We need a seal to go under the 2 mm aluminium lid of a robot's forearm, where coolant splashes and oily mist must stay out. The lid is 396 mm long and 145 mm wide, starts 2 mm from the wrist end of the face, and tapers to 60 mm at its rear. The window beneath it reaches from 9 to 384 mm and is up to 125 mm wide. M4 screws pass through at 16 mm (±60 from the middle line), 125 and 230 (±67.3), 334 (±61) and 390.5 (±20). Fitters take the lid off for repairs and put the same seal back. Make it for 500 arms a year.

The screws run close to the window: at ±67.3 mm a 4.5 mm hole leaves only 2.5 mm to the window's edge. A strip that narrow would tear when the lid is lifted. So the opening in the rubber is 122 mm wide, 1.5 mm smaller than the window on each side, which leaves 4 mm of rubber inside each of those holes. The overhang is harmless, since it only reaches a little into the opening.

Outside, the seal follows the lid's outline, so it can be laid on by eye and nothing sticks out.

NBR stands oil and coolant. The sheet must be soft closed-cell NBR sponge, 1.5 mm thick, because the lid is too thin for solid rubber. At 60 Shore A (about 4 MPa) a squeeze of 17% takes 0.7 MPa, or 7 N on each millimetre of the 10 mm strip along the sides. Between screws 105 mm apart that would bow a 25 mm wide edge of the lid by nearly 2 mm, so solid rubber would be tight only near the screws. Sponge takes about 0.08 MPa for a squeeze of a third. The screws close it to 1 mm, and midway between them it is still squeezed by about a fifth. The sponge gives no stop that a fitter could feel, so each screw goes 0.7 of a turn on from where its head touches the loose lid (0.5 mm at a pitch of 0.7 mm) and no further, and removable thread locker holds it. The sponge is self-adhesive on the lid's side: it comes off with the lid, so its narrow strips, only 2.9 mm outside some holes, don't tear. It is cut in one stroke on a steel-rule die, with all ten holes.

The part in FreeCAD (millimetres):

```python
"""Side gasket."""

import math
import FreeCAD as App
import Part
from FreeCAD import Vector

CLEARANCE = {3: 3.4, 4: 4.5, 5: 5.5, 6: 6.6, 8: 9, 10: 11}  # ISO 273 medium
GASKET = 1.5


def both_sides(half):
    """An outline that is symmetric about its first axis."""
    return half + [(p[0], -p[1], *p[2:]) for p in half[::-1] if p[1]]


SIDE_COVER = both_sides([(-2, 66, 8), (-110, 72.5, 200), (-270, 72.5, 200), (-346, 65, 30), (-398, 30, 14)])
SIDE_OPENING = both_sides([(-10, 53, 5), (-21, 53, 3), (-26, 59, 3), (-58, 59, 10), (-70, 61, 6), (-300, 61, 50), (-339, 53, 20), (-383, 23, 10)])  # in the gasket
SIDE_SCREWS = [(x, s * z) for x, z in ((-16, 60), (-125, 67.3), (-230, 67.3), (-334, 61), (-390.5, 20)) for s in (-1, 1)]


def outline(points):
    """A face from corners, all of them rounded."""
    flat, ends = [Vector(p[0], p[1], 0) for p in points], []
    for k, p in enumerate(points):
        here, r = flat[k], p[2]
        back = (flat[k - 1] - here).normalize()
        on = (flat[(k + 1) % len(flat)] - here).normalize()
        half = back.getAngle(on) / 2
        reach = r / math.tan(half)
        middle = (back + on).normalize() * (r / math.sin(half) - r)
        ends.append((here + back * reach, here + middle, here + on * reach))
    edges = []
    for k, end in enumerate(ends):
        edges.append(Part.LineSegment(ends[k - 1][-1], end[0]).toShape())
        edges.append(Part.Arc(*end).toShape())
    return Part.Face(Part.Wire(edges))


def slab(points, thickness):
    return outline(points).extrude(Vector(0, 0, thickness))


holes = [Part.makeCylinder(CLEARANCE[4] / 2, GASKET, Vector(x, y, 0)) for x, y in SIDE_SCREWS]

result = slab(SIDE_COVER, GASKET).cut([slab(SIDE_OPENING, GASKET), *holes])
Part.show(result)
```
